A robotic lawn mower's drive wheel is open on its outer side. This part closes it, hides the axle nut and keeps clippings out. Measure from the wheel's axis, and outward from its inner side.

- The wheel's flat web lies at 36 mm.
- A closed round wall stands on the web, about 83 mm in outer radius and up to 47 mm. Six hooks lie on its outside at a radius of 83.3 mm. Each has an outward bead to 83.8, from 44 to 44.6 mm, with a square underside. Under each hook a window about 25 mm wide goes through the web, from a radius of 83.2 mm to 85.8. The lowest window can be reached from under the mower.
- The wheel's rim surrounds them with an inner radius of 87.8 mm, up to 43 mm. The tread covers its edge, up to 45.
- The axle's end reaches 49 mm on the axis.
- Nothing may stand further out than 56 mm, or it would catch beyond the mower's flank.
- It turns at 43 rpm in sun, mud and a hose's jet, and carries no weight.
- Service staff must get it off and on again to reach the nut.
- 100,000 a year.

The hooks ask for a snap, so this is one round dish, injection moulded in ASA, which stands the sun. Inside its rim runs a bead at a radius of 83.4 mm. It passes the hooks' beads at 83.8 and sits behind them with 0.4 mm of hold. Going on, the rim stretches by 0.4 / 83.4, about 0.5%, which ASA takes many times over. Coming off, a bead with a square side toward the face would lock: the undersides of the hooks' beads are square too, so no pull would spread the rim. The mould's core would shear such a bead in the same way. So that side slopes at 45°, from a radius of 83.4 mm at 43.55 to 83.9 at 44.05. At the hooks' edges, a radius of 83.8, it lies at 43.95, 0.05 mm short of them. A push outward makes it ride over these edges and spread the rim, and the bead can be stripped off the core without slides.

The face is 2.8 mm thick and slightly crowned, 53 mm out at the middle. Its inside lies at 50.2, which clears the axle's end by 1.2 mm, and the outside stays 3 mm within the limit. The foot rests on the web at a radius of 86.1 mm. That leaves a 1.7 mm slot to the wheel's rim, but a blade in it finds only a smooth flank and nothing to lift. So the cover is pushed off from behind, through the windows under the hooks. The foot begins at a radius of 84.3 mm and covers the outer 1.5 mm of each window. A flat blade 2 mm thick, put through the lowest window from under the mower, is too thick for the 1.1 mm left inside the foot, so it meets the foot and pushes that side off its hook. Then the wheel is turned to the next window. The rim stays whole, and the windows lie outside the wheel's round wall, which keeps clippings from the nut.

The part in CadQuery (millimetres):

```python
"""Wheel cover."""

import cadquery as cq

COVE = 1.5
WHEEL_COVER_R = 86
WHEEL_COVER_Z = 53
WEB_Z = (32.5, 36)
BEAD = 0.5

SNAP_R, SNAP_Z = WHEEL_COVER_R - 2.7, 44

r, top, foot, t = WHEEL_COVER_R, WHEEL_COVER_Z, WEB_Z[1], 2.8
bore = SNAP_R + BEAD + 0.1
hook = [(bore, SNAP_Z + 0.6), (bore, SNAP_Z + 0.05), (bore - BEAD, SNAP_Z + 0.05 - BEAD), (bore - BEAD, SNAP_Z - 2), (bore + 0.4, foot)]  # its bead snaps behind the wheel's, and slopes at 45 degrees to come off again
coves = [(r - 7.6, top - 1 - t), (bore - 0.1, top - 6.2)]
points = [(0, top - t), *coves, *hook, (r + 0.1, foot), (r - 0.3, top - 4.5), (r - 7, top - 1), (0, top)]

profile = (
    cq.Sketch()
    .polygon([*points, points[0]])
    .vertices(
        cq.selectors.NearestToPointSelector((*coves[0], 0))
        + cq.selectors.NearestToPointSelector((*coves[1], 0))
    )
    .fillet(COVE)
    .reset()
)
cover = cq.Workplane("XZ").placeSketch(profile).revolve(360, (0, 0, 0), (0, 1, 0))

result = cover
```
